- Holds a pump switch back from the side wall of a laboratory chiller, where a passing sleeve can't catch it, and frames a breaker's nose.
- Datum: inner face of the 1 mm side wall, at the centre of its 44 × 140 mm window (140 upright). Depth is measured inward.
- Breaker: carried elsewhere. Nose 35 wide × 45 high, centred 35 above the datum, its face 11.5 deep; its wider body starts 30.5 deep.
- Pump rocker: snaps into 1 mm sheet, cut-out 27.2 wide × 11 high, centred 27 below.
- Spare 9-pin D-sub place, centred 51 below, closed by a snap-in cap.
- A partition stands 28 behind the centre line, from 5 deep inward.
- Finger force on the rocker about 10 N. The fixing must not show outside.
- 2,000 a year.

Because the rocker snaps into 1 mm sheet, the whole box is 1 mm steel, laser cut, folded and powder coated with the wall.

The floor's front face lies 13 mm deep. The breaker's nose then comes 1.5 mm through it, while its wider body stays well behind. The nose gets a 36.5 × 46.5 mm opening, 0.75 mm of play a side, because the breaker hangs on another piece and its position varies.

Inside, the box measures 50 × 150 mm. It clears the window by 3 mm at the sides and 5 mm at the ends, so no edge shows. Two flanges, 13 mm wide, lie flat on the wall for spot welds. Powder coat would follow their dents, so a broad, flat copper electrode bears on the wall's outer face, and any mark left there is sanded flush before coating. The end walls have no flanges and stop 0.5 mm short of the wall, so they can't hold the flanges off it. The rear wall's outside is 26 mm from the centre line, 2 mm clear of the partition.

The two screw holes beside the spare D-sub place are 3.2 mm across, because a socket's usual 4-40 UNC screws measure 2.84 mm. Holes of 2.2 mm would be 0.64 mm too small for them, and the place couldn't take a socket.

CAD program (CadQuery, mm):

```python
"""Switch box. The origin is the chiller's, on the floor under the middle of its front: x to the right, y to the rear, z up.
The brief's datum lies at (114, 62, 428), and its depth runs toward -x."""

import cadquery as cq

PLAN, SIDE, FRONT = "XY", "YZ", "XZ"
HALF = 115
SKIN = 1
SWITCH_Y, SWITCH_Z, SWITCH_W, SWITCH_H, RECESS_X = 62, 428, 44, 140, 101
BREAKER_Z, ROCKER_Z, BLANK_Z = 463, 401, 377
BREAKER_NOSE = (35, 45)
ROCKER_CUT = (27.2, 11)


def strip(plane, path, span, t=SKIN, r=SKIN):
    """Sheet that lies to the left of a path and is bent at each corner; span: its two edges on the third axis."""
    points = [cq.Vector(*p) for p in path]
    runs = [(b - a).normalized() for a, b in zip(points, points[1:])]
    lefts = [cq.Vector(-d.y, d.x) for d in runs]
    sides = list(zip(lefts[:1] + lefts, lefts + lefts[-1:]))
    backs = [p + (a + b) * (t / (1 + a.dot(b))) for p, (a, b) in zip(points, sides)]
    start, end = sorted(v * sum(cq.Plane.named(plane).zDir.toTuple()) for v in span)
    section = cq.Workplane(plane).workplane(offset=start)
    sheet = section.polyline(points + backs[::-1]).close().extrude(end - start)
    for p, q, (a, b) in list(zip(points, backs, sides))[1:-1]:
        outer, inner = (p, q) if a.cross(b).z > 0 else (q, p)
        for corner, radius in ((outer, r + t), (inner, r)):
            middle = section.plane.toWorldCoords((corner.x, corner.y, (end - start) / 2))
            sheet = sheet.edges(cq.selectors.NearestToPointSelector(middle.toTuple())).fillet(radius)
    return sheet


def d_sub():
    """The cut-out of a 9-pin D-sub socket."""
    return cq.Sketch().trapezoid(19, 9.5, 80, angle=180).vertices().fillet(2.5)


def recess(z):
    """Workplane on the floor of the recess, at height z."""
    return cq.Workplane(SIDE, origin=(RECESS_X, SWITCH_Y, z))


y0, y1, z0, z1 = SWITCH_Y - SWITCH_W / 2 - 3, SWITCH_Y + SWITCH_W / 2 + 3, SWITCH_Z - SWITCH_H / 2 - 5, SWITCH_Z + SWITCH_H / 2 + 5
x = HALF - SKIN
box = (
    strip(PLAN, [(x, y0 - 13), (x, y0), (RECESS_X, y0), (RECESS_X, y1), (x, y1), (x, y1 + 13)], (z0 + SKIN, z1 - SKIN))
    .union(strip(FRONT, [(x - 0.5, z0), (RECESS_X, z0), (RECESS_X, z1), (x - 0.5, z1)], (y0 + SKIN, y1 - SKIN)))
    .cut(recess(BREAKER_Z).rect(BREAKER_NOSE[0] + 1.5, BREAKER_NOSE[1] + 1.5).extrude(-SKIN))
    .cut(recess(ROCKER_Z).rect(*ROCKER_CUT).extrude(-SKIN))
    .cut(recess(BLANK_Z).placeSketch(d_sub()).extrude(-SKIN))
    .cut(recess(BLANK_Z).rarray(25, 1, 2, 1).circle(1.6).extrude(-SKIN))  # clears the socket's 4-40 UNC screws
)

result = box
```
